The plastic side walls of our breaker's arc chamber need protection: for a few milliseconds a 10 kA arc burns right beside them. One part for both sides of the pole, please, two million a year.

Datum is the lower of two plastic locating posts, 2.4 mm in diameter; X forward, Y up. The second post is at (−16.4, 14.6). The arc starts between the contacts, from (−2.6, 11.4) up to (−1.7, 17.4). It then travels down between a horn near the datum and a runner from (−6.4, 19.4) to (−24.1, 3.4), into a stack of plates whose tops are at Y −0.6. Cover all of that. Case walls limit you at X −24.8 and Y 23.2, and a steel yoke at X 1.6. Between the electrodes' edges and the wall's ribs there is 1.3 mm. A steel plate will be cemented to the back.

Plastic would char and give off gas here, and metal would short the electrodes, so the shield is steatite, pressed and fired. It is a flat plate of one thickness, 1.2 mm, which suits a simple press tool. Being flat, it serves on either side.

The outline follows the arc's way: 25.1 mm wide and 22.9 mm high, with the upper rear corner cut off along a slope parallel to the runner and about 2.4 mm beyond it. The lower edge is at Y −0.1, just above the plates. The outline's own corners are rounded to 0.6 mm, since sharp ones chip.

Both posts stand at the plate's edge. So the locating cuts, 1.4 mm in radius, are open notches: one takes off the lower front corner, the other bites into the slope. As they face each other across the plate, the two posts hold it between them. The 0.2 mm of clearance around each post allows for the scatter of shrinkage in firing, about 1% or 0.2 mm over the 22 mm between the posts. The shrinkage itself is far greater, and the press tool is made larger to suit.

Where the notches meet the outline, they would leave four sharp corners, the keenest of 73°. These would chip too, so they are rounded to 0.3 mm.

The part in CadQuery (millimetres):

```python
"""Arc shield. The brief's datum, the lower post, is at (27.4, 37.6) here."""

import cadquery as cq

shield_posts = [(27.4, 37.6), (11, 52.2)]
shield_t = 1.2


def arc_side():
    """The side of the arc's way from the open contacts to the chute"""
    return (
        cq.Sketch()
        .polygon([(2.7, 37.5), (27.8, 37.5), (27.8, 60.4), (20.5, 60.4), (2.7, 44.3), (2.7, 37.5)])
        .vertices()
        .fillet(0.6)
        .reset()
    )


result = (
    cq.Workplane("XY")
    .placeSketch(arc_side())
    .extrude(shield_t)
    .faces(">Z")
    .workplane(origin=(0, 0, 0))
    .pushPoints(shield_posts)
    .hole(2 * 1.4)
    .edges(cq.selectors.BoxSelector((9, 37, 0.1), (28, 54, shield_t - 0.1)))  # the four corners that the notches leave
    .fillet(0.3)
)
```
